Cover the top and both ends of a small barcode reader, so that users see and wipe a plain surface and not a machined block.

Heights are from the middle of the block's front face, depths from that face.

- The block is 61.6 mm long and 43 mm high, with its top at +21.5 and corners rounded to 1.5 mm.
- At its back, from 16 to 17 mm deep, a rim of 65 × 46 mm stands out all round. The cover should end flush with it.
- Each end has two M2 threads, 4 and 12 mm deep from the front, 8.9 mm below the datum.
- A second cover comes up from below, to 12.85 mm under the datum.
- Nothing may catch a sleeve or a cloth.
- Loads: light knocks only. Both block and cover are painted.
- 60 a year.

Three sides of a block make a channel, so I fold one from laser-cut aluminium sheet. The rim stands 1.5 mm above the block's top, which sets the thickness at 1.5 mm. Outside it is 65 mm long and 16 mm deep, flush with the rim.

Inside, the legs are 62 mm apart. That leaves 0.2 mm at each end of the block for the bends' scatter and two coats of powder. The inner bend radius of 1.5 mm matches the block's corners.

The legs come down 35.55 mm, to 12.55 mm below the datum, and leave a seam of 0.3 mm over the lower cover.

Four M2 screws hold it, two in each end. Their heads are countersunk to 4 mm, so nothing catches a sleeve. The countersinks take 0.9 mm and leave 0.6 mm of straight hole, enough where only light knocks occur.

Sharp laser-cut edges could still catch a cloth, so I have all the outer ones broken by 0.3 mm before the cover is painted. The model leaves this break undrawn, and a comment in it calls for it.

The model, in build123d:

```python
"""Reader hood."""

from build123d import *

SINK = {2: 4, 3: 6.8}  # countersinks
READER_T, READER_L, READER_H = 17, 65, 46
SKIN_T, SKIN_R, READER_RIM, SEAM_Z, SEAM = 1.5, 1.5, 1, -12.7, 0.3
SKIN_SCREW_X = (-12, -4)
SKIN_SCREW_Z = 3.8
C = Align.CENTER
LO = Align.MIN
LEFT = (-1, 0, 0)
FRONT = (0, -1, 0)
BACK = (0, 1, 0)


def facing(point, way, back=0):
    """A place whose z points along way, set back from the point."""
    return Plane(Vector(point) - Vector(way) * back, z_dir=way).location


def channel(width, leg, wall, radius):
    """The section of a folded channel: its back lies on the x axis and its legs rise along y."""
    with BuildSketch() as section:
        with Locations((0, leg)):
            RectangleRounded(width, 2 * leg, radius + wall)
            RectangleRounded(width - 2 * wall, 2 * (leg - wall), radius, mode=Mode.SUBTRACT)
        Rectangle(width, leg, align=(C, LO), mode=Mode.INTERSECT)
    return section.sketch


def skin_screws(side, back=0):
    """The four screws above (1) or below (-1) the seam."""
    return [facing((x, way[1] * READER_L / 2, SEAM_Z + side * SKIN_SCREW_Z), way, back) for way in (FRONT, BACK) for x in SKIN_SCREW_X]


def skin_leg(side):
    return READER_H / 2 - side * SEAM_Z - SEAM / 2


side = 1

# Outer cut edges are broken by 0.3 before painting; left undrawn
with BuildPart() as skin:
    back = Plane(origin=(0, 0, side * READER_H / 2), x_dir=BACK, z_dir=(-side, 0, 0))
    extrude(back * channel(READER_L, skin_leg(side), SKIN_T, SKIN_R), READER_T - READER_RIM, dir=LEFT)
    with Locations(*skin_screws(side)):
        CounterSinkHole(1.1, SINK[2] / 2, 2 * SKIN_T, 90)

result = skin.part
```
